- It fastens a braided water hose to a brass end fitting; two per hose, 400,000 a year.
- Hose: 12 mm outside, 8 mm bore, rubber liner under a stainless braid.
- Fitting, from its 10 mm shoulder: a groove 8.2 mm across and 0.6 wide, a rib 9.1 mm across and 0.6 wide, then an 8 mm tail to 16 mm. The tail has barbs 8.6 mm across from 4 mm on.
- At 20 bar the hose pulls with 100 N. This load must reach the fitting through metal.
- A loose nut with a 10.3 mm bore turns on the fitting's shoulder, and must not slip off over the ferrule.
- Damp bathroom air.

Stainless 304 stands the damp and can be deep drawn. The ferrule is a cup with a 0.4 mm wall, 13 mm across and 17.5 mm long, so it covers the whole tail. Its 12.2 mm bore slips over the hose.

The waist is crimped to 11.6 mm from 4 to 10.2 mm, over three of the barbs. That leaves 1.4 mm over the tail and 1.1 mm over the barbs for a hose wall of 2 mm. Eight small ridges rise between the crimping jaws.

The floor takes the pull. It is pierced wide enough to pass the 9.1 mm rib, with a conical nose that is then pressed flat, which closes the hole to 8.2 mm in the groove. It overlaps the rib by 0.45 mm all round: 100 N on 12 mm² is 8 MPa.

CAD program (CadQuery, mm):

```python
"""Ferrule. Drawn crimped, with the ridges that rise between the jaws; z = 0 is the closed end."""

import cadquery as cq

FERRULE_D, FERRULE_L, FERRULE_R = 13, 17.5, 1.2
FERRULE_T = 0.4
CRIMP_D, CRIMP_FROM, CRIMP_TO, CRIMP_RAMP, JAWS, JAW_MARK = 11.6, 4, 10.2, 1, 8, 0.6
LOCK_D = 8.2


def half_section(*points, plane="XZ"):
    """The half section of a round piece, from (diameter, height) points."""
    return cq.Workplane(plane).polyline([(d / 2, z) for d, z in points]).close()


def cup(length, inset=0.0):
    """All that lies inside a ferrule's outer skin before its waist is crimped, or inside its inner skin one thickness further in."""
    return (
        cq.Workplane("XY", origin=(0, 0, inset))
        .circle(FERRULE_D / 2 - inset)
        .extrude(length - inset)
        .faces("<Z")
        .edges()
        .fillet(FERRULE_R - inset)
    )


def waist(inset=0.0):
    """The room that the crimping jaws take."""
    full, crimp = FERRULE_D - 2 * inset, CRIMP_D - 2 * inset
    return half_section(
        (full, CRIMP_FROM - CRIMP_RAMP), (crimp, CRIMP_FROM), (crimp, CRIMP_TO), (full, CRIMP_TO + CRIMP_RAMP)
    ).revolve(360, (0, 0, 0), (0, 1, 0))


inside = cup(FERRULE_L, FERRULE_T).cut(waist(FERRULE_T))
ridges = (
    cq.Workplane("XY", origin=(0, 0, CRIMP_FROM - CRIMP_RAMP))
    .polarArray(CRIMP_D / 2 - 0.1, 0, 360, JAWS)
    .circle(JAW_MARK / 2)
    .extrude(CRIMP_TO - CRIMP_FROM + 2 * CRIMP_RAMP)
)
lock = cq.Workplane("XY").circle(LOCK_D / 2).extrude(2 * FERRULE_T, both=True)
ferrule = cup(FERRULE_L).cut(waist()).union(ridges).cut(inside).cut(lock)

result = ferrule
```
